- Outermost of four nested leaf springs that together press a 13 mm copper cable into a trough with 250 N. This leaf also holds the other three closed.
- Datum: centre of the axle they turn on, clamp closed. "In" is toward the cable's end.
- The inner leaves reach 8.16 mm radius round the axle. Their legs run inward, the upper rising 8°, the lower dropping 31°.
- Side walls are 16.4 mm apart; a back wall stands 9.4 mm out.
- A lever's nose, 2.5 mm in radius, slides inward along the upper leg, pressing with an estimated 500 N. It parks with its centre 18.7 mm in and 12.9 mm up, and must be unloaded there.
- Two latch hooks, 13 mm apart inside and 16 mm over all, then hold the upper end down with 270 N, 20.4 to 22 mm in and 9.3 mm up.
- The trough's floor is 5 mm wide, 26.5 mm below the axle, between 45° flanks.
- Needed: 200,000 a year, for dry cabinets.

This leaf must bend far, stay loaded for years and offer the latch something to catch. I blank it from 0.91 mm stainless spring steel 301, form it and stress relieve it. I estimate 1,140 MPa standing on a 13 mm cable, still to be tested. Stress grows with thickness at the same travel, so 1.2 mm strip would reach the 1,500 MPa yield.

The strip is 16 mm wide round the axle, where it bends hardest. The legs narrow to 12.4 mm, and the upper one passes between the hooks. At its end two wings, 2.2 mm long, restore the 16 mm. Each takes 135 N about 1.04 mm from the neck: 135 x 1.04 / (2.2 x 0.91² / 6) = 460 MPa.

The upper leg climbs for 14 mm, then bends down by 22°. Behind this knee the parked nose stands about 0.4 mm clear; a straight leg would still press on it.

The lower leg turns 32° more steeply toward the cable, at a radius of four thicknesses. Its tip narrows to 11 mm to enter the trough.

The model, in build123d:

```python
"""Outer spring."""

from math import cos, radians, sin
from build123d import *

LEAVES = [(0.61, 8.6, 7), (0.76, 7.7, 8), (0.91, 5.8, 9.6), (0.91, 4.8, 11)]
INNER_R, NEST = 5.8, 0.04  # the inner bend is wider than what it holds, for it shrinks as a cable closes it
LEG_RISE, THIGH, KNEE, KNEE_R, SHIN = 8, 14, 22, 3.1, 8.1  # upper leg: the lever's nose climbs to the knee and falls clear behind it
WRAP, LOWER_LEG, KINK, KINK_R = 141, 15.5, 32, 3.7
LEAF_W, NECK_W, NECK_FROM, TAPER_L, WING_L = 16, 12.4, 8, 4, 2.2  # the upper leg passes between the latch hooks, which catch the outer leaf's wings; the lower one swings up between the latch's sides as the clamp opens
LEAF_IN = [sum(t + NEST for t, *_ in LEAVES[:n]) for n in range(len(LEAVES))]
PACK_T = LEAF_IN[-1] + LEAVES[-1][0]
LEAF_RUNS = [([(THIGH, KNEE, KNEE_R + d), (SHIN, 0, 0)], [(0, -WRAP, INNER_R + d), (LOWER_LEG, KINK, KINK_R + PACK_T - d - t), (tip, 0, 0)])
             for d, (t, tip, _) in zip(LEAF_IN, LEAVES)]


def side(x):
    return Plane.YZ.offset(x)


def polar(radius, angle):
    return -radius * sin(radians(angle)), -radius * cos(radians(angle))


def leg(start, heading, runs, t):
    """The middle line of a bent strip."""
    with BuildLine() as line:
        for length, turn, radius in runs:
            if length:
                start = PolarLine(start, length, heading) @ 1
            if turn:
                start = JernArc(start, (cos(radians(heading)), sin(radians(heading))), radius + t / 2, turn) @ 1
                heading += turn
    return line.edges(), start


def leaf(runs, t, width):
    """A leg spring about its axle, and the tips of its upper and lower leg."""
    top = polar(runs[1][0][2] + t / 2, 180 + LEG_RISE)
    (upper, upper_tip), (lower, lower_tip) = leg(top, 180 - LEG_RISE, runs[0], t), leg(top, -LEG_RISE, runs[1], t)
    with BuildPart() as spring:
        with BuildSketch(side(0)):
            trace(upper + lower, t)
        extrude(amount=width / 2, both=True)
    return spring.part, (upper_tip.X, upper_tip.Y), (lower_tip.X, lower_tip.Y)


def along(point, heading):
    """The plane of a spring's leg, with y in its heading."""
    return Plane(Location((0, *point), (heading, 0, 0)))


def clamp_leaf(n):
    t, _, tip_w = LEAVES[n]
    strip, _, tip = leaf(LEAF_RUNS[n], t, LEAF_W)
    radius, down = INNER_R + LEAF_IN[n] + t / 2, LEG_RISE + WRAP
    with BuildPart() as spring:
        add(strip)
        # Both legs are necked
        for plane in (along(polar(radius, 180 + LEG_RISE), 180 - LEG_RISE), along(polar(radius, 180 + down), -down)):
            with BuildSketch(plane):
                Polygon((LEAF_W / 2, NECK_FROM), (LEAF_W, 40), (NECK_W / 2, 40), (NECK_W / 2, NECK_FROM + TAPER_L), align=None)
                mirror(about=Plane.YZ)
            extrude(amount=8, both=True, mode=Mode.SUBTRACT)
        # The clamping edge narrows to enter the busbar's V
        with BuildSketch(along(tip, KINK - down)):
            Polygon((tip_w / 2, 0), (NECK_W / 2, -TAPER_L), (LEAF_W, 1), (tip_w / 2, 1), align=None)
            mirror(about=Plane.YZ)
        extrude(amount=t, both=True, mode=Mode.SUBTRACT)
    return spring.part


t = LEAVES[3][0]
with BuildPart() as spring:
    add(clamp_leaf(3))
    with Locations(along(leaf(LEAF_RUNS[3], t, LEAF_W)[1], KNEE - LEG_RISE)):
        Box(LEAF_W, WING_L, t, align=(Align.CENTER, Align.MIN, Align.CENTER))

result = spring.part
```
